A syringe adapter needs a straight liquid passage from its 316 stainless hub to the floor of a 1/16 inch instrument port. Taking the tip as datum, the port's 1.65 mm pilot bore surrounds the end, and the port's face lies 9.9 to 11.2 mm back. A ferrule 4.9 mm long with a 1.65 mm bore and a nut 10.9 mm long with a 1.7 mm bore slide on the outside. With both pushed back against the hub, 8 mm must stay in view outside the port. The far end sits 5.9 mm deep in a 1.65 mm hub seat, in a permanent, leaktight joint. Length may not exceed 50 mm. The ferrule is crushed onto the outside to seal. Water at 1 mL/s may lose 0.1 bar, and the piece carries 10 bar and a 70 N pull, in solvents and steam at 121 °C. Yearly need: 2,000.

Drawn 316 capillary, 1.59 mm outside, slides through every bore listed, welds to the hub and comes with the smooth surface that the ferrule seals on. It needs little more than cutting and facing.

The length adds up from the deepest port: 11.2 + 8 + 4.9 + 10.9 + 5.9 = 40.9 mm. I take 42.4 mm, which shows 9.5 mm of tube. More would only make it easier to bend.

A 0.5 mm bore would lose 0.28 bar in friction alone. A 1.0 mm bore loses about 0.03 bar with end losses and leaves a 0.295 mm wall to back the ferrule. The section is 1.20 mm², so 70 N gives 58 MPa.

Both ends are square, so the tip closes on the port's floor and the other end lies flush for its weld. The outside edges are broken by 0.05 mm to enter the bores without scraping.

The model, in CadQuery:

```python
"""Tube."""

import cadquery as cq

TUBE_D = 1.59
TUBE_BORE = 1.0
TUBE_L = 42.4
TUBE_BREAK = 0.05

result = (
    cq.Workplane("XY")
    .circle(TUBE_D / 2)
    .extrude(TUBE_L)
    .edges("%CIRCLE")
    .chamfer(TUBE_BREAK)
    .faces(">Z")
    .workplane(origin=(0, 0, TUBE_L))
    .hole(TUBE_BORE)
)
```
